Your piece is the driven side of an animatronic jaw: it hangs on the jaw's pin, takes the push rod and carries the jaw's frame.

Datum is the pin's axis, with the jaw shut. The pin is 12 mm; its own clip, 20 mm across, sits 0.15 mm outside your outer face. The rod's swivel has a 7.95 mm pin, placed 52.4 mm back and 49.3 mm up; its clip sits 10.3 mm behind the shoulder that rests on your outer face. On the inner face, a 12 mm cross-bar to the jaw's other side ends 102 mm forward and 17 mm down. A 10 mm bar that frames the chin lies along the same face, also 17 mm down, from 116 mm forward onward. Both are welded on.

The rod runs 14 mm outside your outer face. It pulls with 165 N, and twice that if the motor stalls. Travel is 34°. Damp air. One per figure, 24 figures a year.

All the interfaces lie in one plane, so a flat plate can be lever and jaw side at once. The two clips set its thickness: 10 mm leaves 0.3 mm of play at the swivel and 0.15 mm at the jaw's pin. It is laser-cut from S355, and the 12 and 8 mm holes are drilled and reamed, since both pins turn or bear in them. Stock plate can be several tenths of a millimetre too thick for the clips, so the outer face is milled down to leave 10 mm, +0/−0.5 mm, round both holes, 24 mm across at the jaw's pin and 18 mm at the swivel.

The lever to the rod is 22 mm wide at its tip and widens toward the pin. At its root, 56 mm below the hole, it is about 27 mm wide; there a stalled motor's 330 N gives 18 N·m, or 15 MPa. The rod runs 19 mm from the plate's middle, so it also twists the lever with 6.3 N·m; that adds 9 MPa of shear, and makes 22 MPa together.

The forward arm is 15 mm deep and reaches 150 mm, which leaves 34 mm to weld along the chin's bar. Even if it took the full 330 N × 72 mm = 24 N·m alone, the stress would be 64 MPa; the rod's 6.3 N·m, if it bent the arm sideways, would add 25 MPa at most. Rounded inner corners join arm and lever. The plate is painted, with its holes and rings of those same sizes on both faces masked; the bare steel is greased against the damp.

CAD program (FreeCAD, mm):

```python
"""Jaw rocker."""

import math
import FreeCAD as App
import Part
from FreeCAD import Vector

JAW_TRAVEL = 34
JAW_OPEN = 35


def polar(radius, degrees):
    return Vector(radius * math.cos(math.radians(degrees)), radius * math.sin(math.radians(degrees)), 0)


def plate(thickness, corners, radius, holes=()):
    """A flat piece on z = 0: an outline with rounded corners, less round holes (x, y, diameter). A corner (x, y, r) has a radius of its own."""
    points = [Vector(c[0], c[1], 0) for c in corners]
    arcs = []
    for i, (x, y, *own) in enumerate(corners):
        r = own[0] if own else radius
        corner = points[i]
        back = (points[i - 1] - corner).normalize()
        ahead = (points[(i + 1) % len(points)] - corner).normalize()
        half = back.getAngle(ahead) / 2
        reach = r / math.tan(half)
        middle = corner + (back + ahead).normalize() * (r / math.sin(half) - r)
        arcs.append((corner + back * reach, middle, corner + ahead * reach))

    edges = []
    for i, (start, middle, end) in enumerate(arcs):
        edges.append(Part.LineSegment(arcs[i - 1][2], start).toShape())
        edges.append(Part.Arc(start, middle, end).toShape())
    piece = Part.Face(Part.Wire(edges)).extrude(Vector(0, 0, thickness))

    for x, y, d in holes:
        piece = piece.cut(Part.makeCylinder(d / 2, thickness, Vector(x, y, 0)))
    return piece


def toward_motor(rocker, throw, rod):
    """The angle between a rocker at mid stroke and the line to its motor."""
    return math.degrees(math.atan2(rod, math.sqrt(rocker ** 2 - throw ** 2)))


JAW_T, JAW_BAR_Z, JAW_ARM = 10, -17, 150
JAW_ROCKER, JAW_THROW, JAW_ROD = 72, 21.2, 118
JAW_HEADING = 121 - toward_motor(JAW_ROCKER, JAW_THROW, JAW_ROD)
JAW_POSE = JAW_TRAVEL / 2
JAW_LINK_D = 8
JAW_PIN_D = 12


def jaw_cheek(*lever_corners, holes=()):
    """A side plate of the jaw, drawn shut: x points back, y up."""
    corners = [(-JAW_ARM, JAW_BAR_Z - 7), (18, JAW_BAR_Z - 7, 14), *(lever_corners or [(18, 16, 14)]), (-16, 16, 10), (-55, JAW_BAR_Z + 8, 10), (-JAW_ARM, JAW_BAR_Z + 8)]
    return plate(JAW_T, corners, 2, [(0, 0, JAW_PIN_D), *holes])


angle = JAW_HEADING + JAW_POSE - JAW_OPEN
pin = polar(JAW_ROCKER, angle)
tips = [pin + polar(11, angle) + polar(11, angle + turn) for turn in (-90, 90)]

result = jaw_cheek((22, 0, 10), *((p.x, p.y, 9) for p in tips), (4, 20, 10), holes=[(pin.x, pin.y, JAW_LINK_D)])
Part.show(result)
```
